This piece carries a satellite receiver behind a small drone, with a clear view of the sky.

Requirements, measured from a cross hinge at the tail:
1. Receiver: 20 x 20 x 6.6 mm, 6 g. On its top is a 17.6 mm square antenna, 0.4 mm high, which must stay uncovered. Its centre lies 14.8 mm behind the hinge. Its wires leave below.
2. Hinge: a fixed block 13 mm wide with an M2 hole. An M2 x 18 cap screw and a plain nut, 4 mm across flats and 1.6 mm thick, clamp the holder at a set angle.
3. One key must be enough to set the angle.
4. The receiver goes in and out without tools, and stays put at 8 g.
5. It gets knocked in crashes.

1,000 a year.

The receiver snaps into an open-bottomed box of TPU, which takes knocks and stretches over the module.

The pocket is 20.1 mm square. The module goes in from below, past two beads that stand 0.45 mm into the pocket, up to a 0.9 mm lip. The window in the lip is 18.4 mm square, so the 17.6 mm antenna looks out freely. At 8 g the module pulls with only 0.5 N, and small beads suffice. They also let the mould's core strip out.

Two ears, each 3 mm thick, stand 13 mm apart on the hinge block. The left one has a hexagon pocket that keeps the nut from turning, so one key does the job. The right one has a 1 mm recess for the head. Between head and nut lie 16.4 mm, which with the nut uses the screw's 18 mm exactly. Clamping friction holds the angle.

The part in CadQuery (millimetres):

```python
"""GPS holder. Built about its hinge. The module is pushed in from below, past two beads, up to the lip."""

import math
import cadquery as cq

SIDES = (1, -1)
M2_CLEAR = 2.2
SINK_D = 4
NUT_H, NUT_FLATS = 1.6, 4
TAIL_BODY = 6.5
GPS_SIZE = 20
GPS_H = 6.6
GPS_MIDDLE = -14.8
GPS_Z = 1
EAR_OUT = 9.5
UP = (True, True, False)

GPS_BOX, GPS_HOLDER_H = (GPS_SIZE + 4.2, GPS_SIZE + 3), GPS_Z + GPS_H + 0.9


def hinge_screw_room(side):
    """The hole through an ear of the GPS holder, with the pocket for the head (right) or the nut (left)."""
    hole = cq.Workplane("YZ", origin=(side * TAIL_BODY, 0, 0)).circle(M2_CLEAR / 2).extrude(side * 30)
    pocket = cq.Workplane("YZ", origin=(side * (EAR_OUT - (1 if side > 0 else NUT_H)), 0, 0))
    if side > 0:
        pocket = pocket.circle(SINK_D / 2 + 0.1)
    else:
        corner = (NUT_FLATS / 2 + 0.03) / math.cos(math.pi / 6)
        pocket = pocket.polyline([
            (corner * math.cos(i * math.pi / 3), corner * math.sin(i * math.pi / 3)) for i in range(6)
        ]).close()
    return hole.union(pocket.extrude(side * 30))


middle = cq.Workplane("XY", origin=(0, GPS_MIDDLE, 0))

holder = (
    middle.rect(*GPS_BOX)
    .extrude(GPS_HOLDER_H)
    .edges("|Z")
    .chamfer(1.2)
    .faces(">Z")
    .edges()
    .chamfer(0.8)
)

ear_plane = cq.Workplane("YZ", origin=(TAIL_BODY, 0, 0))
ear = (
    ear_plane.circle(3.5)
    .extrude(EAR_OUT - TAIL_BODY)
    .union(
        ear_plane.polyline([(-4, 0), (0, 0), (2.4, 2.5), (-4, 7.4)])
        .close()
        .extrude(EAR_OUT - TAIL_BODY)
    )
)
holder = holder.union(ear).union(ear.mirror("YZ"))
for side in SIDES:
    holder = holder.cut(hinge_screw_room(side))

holder = holder.cut(middle.box(GPS_SIZE + 0.1, GPS_SIZE + 0.1, GPS_Z + GPS_H, centered=UP))
holder = holder.cut(middle.box(GPS_SIZE - 1.6, GPS_SIZE - 1.6, GPS_HOLDER_H, centered=UP))

bead = (
    cq.Workplane("XZ", origin=(0, GPS_MIDDLE, 0))
    .polyline([
        (GPS_SIZE / 2 + 0.1, 0),
        (GPS_SIZE / 2 + 0.1, GPS_Z),
        (GPS_SIZE / 2 - 0.4, GPS_Z),
        (GPS_SIZE / 2 - 0.4, GPS_Z - 0.3),
    ])
    .close()
    .extrude(4, both=True)
)
holder = holder.union(bead).union(bead.mirror("YZ"))

result = holder
```
